Six of these run in each gait trainer, three in each hip drive, so 720 are needed a year. Each rolls between a driven sun gear and a fixed ring gear.

- Sun: 18 teeth. Ring: 126 teeth. Module 0.4, pressure angle 20 degrees. This gear's centre runs on a radius of 14.4.
- It turns on a ball bearing 5 x 16 x 5, whose outer ring is pressed into it.
- Datum: the carrier's pad, on which the bearing stands; z away from the carrier. The bearing's pin has a head 8 across and 0.8 high, on top of the inner ring from z 5. A fixed shield lies at z 6.5.
- Load at peak: 222 N at each of the two meshes, so every tooth is bent both ways in each turn.
- Backlash about 0.06.
- Grease, closed case.

Sun, ring and orbit leave one answer: a pitch radius of 14.4 - 3.6 = 10.8 mm, or 54 teeth.

The free choices are width and steel. At 6 mm the gear stays 0.5 clear of the shield. The tooth root then sees 222 / (6 x 0.4 x 0.4) = 231 MPa, reversed in every turn. 16MnCr5 is hobbed soft and case-hardened for a hard flank. The case is only 0.08 deep: a tooth is 0.6 thick at the pitch line, and a deeper case would leave it little tough core.

The bearing sits in a bore 5 mm deep, ground after hardening so that the teeth run true to it. Above it a lip 1 mm thick keeps the gear from sliding down over the bearing. Its 14.4 bore leaves ample room round the pin's head. Between bearing seat and tooth roots 2.3 mm of rim remains.

CAD program (CadQuery, mm):

```python
"""Planet gear."""

from math import acos, cos, degrees, pi, radians, sin, tan
import cadquery as cq

LEAD_IN = 0.4
SEAT_FIT = 0.01
MODULE = 0.4
PLANET_TEETH = 54
BACKLASH = 0.06
PLANET_B = 6
PLANET_BEARING = (5, 16, 5, 8.5)


def polar(r, angle):
    return (r * cos(radians(angle)), r * sin(radians(angle)))


def gear_outline(teeth, tip, root, thin):
    """Involute teeth, 20 degrees, one of them on +X; tip and root in modules from the pitch circle; thin: taken off each tooth."""
    pitch = MODULE * teeth / 2
    base, r0, r2 = pitch * cos(radians(20)), pitch - root * MODULE, pitch + tip * MODULE
    middle = (r0 + r2) / 2

    def involute(r):
        return tan(acos(base / r)) - acos(base / r)

    def at(r, way, k):
        half = degrees((pi * MODULE / 2 - thin) / (2 * pitch) + involute(pitch) - involute(r))
        return polar(r, 360 * k / teeth + way * half)

    outline = cq.Workplane("XY").moveTo(*at(r0, -1, 0))
    for k in range(teeth):
        if k > 0:
            outline = outline.lineTo(*at(r0, -1, k))
        outline = (
            outline.threePointArc(at(middle, -1, k), at(r2, -1, k))
            .lineTo(*at(r2, 1, k))
            .threePointArc(at(middle, 1, k), at(r0, 1, k))
        )
    return outline.close()


PLANET_LIP = PLANET_BEARING[1] - 1.6


def make_planet_gear():
    seat = (PLANET_BEARING[1] - SEAT_FIT) / 2
    lip = PLANET_LIP / 2
    bore = (
        cq.Workplane("XZ")
        .polyline([
            (0, 0),
            (seat + LEAD_IN, 0),
            (seat, LEAD_IN),
            (seat, PLANET_BEARING[2]),
            (lip, PLANET_BEARING[2]),
            (lip, PLANET_B),
            (0, PLANET_B),
        ])
        .close()
        .revolve(360, (0, 0, 0), (0, 1, 0))
    )
    return gear_outline(PLANET_TEETH, 1, 1.25, BACKLASH / 2).extrude(PLANET_B).cut(bore)


result = make_planet_gear()
```
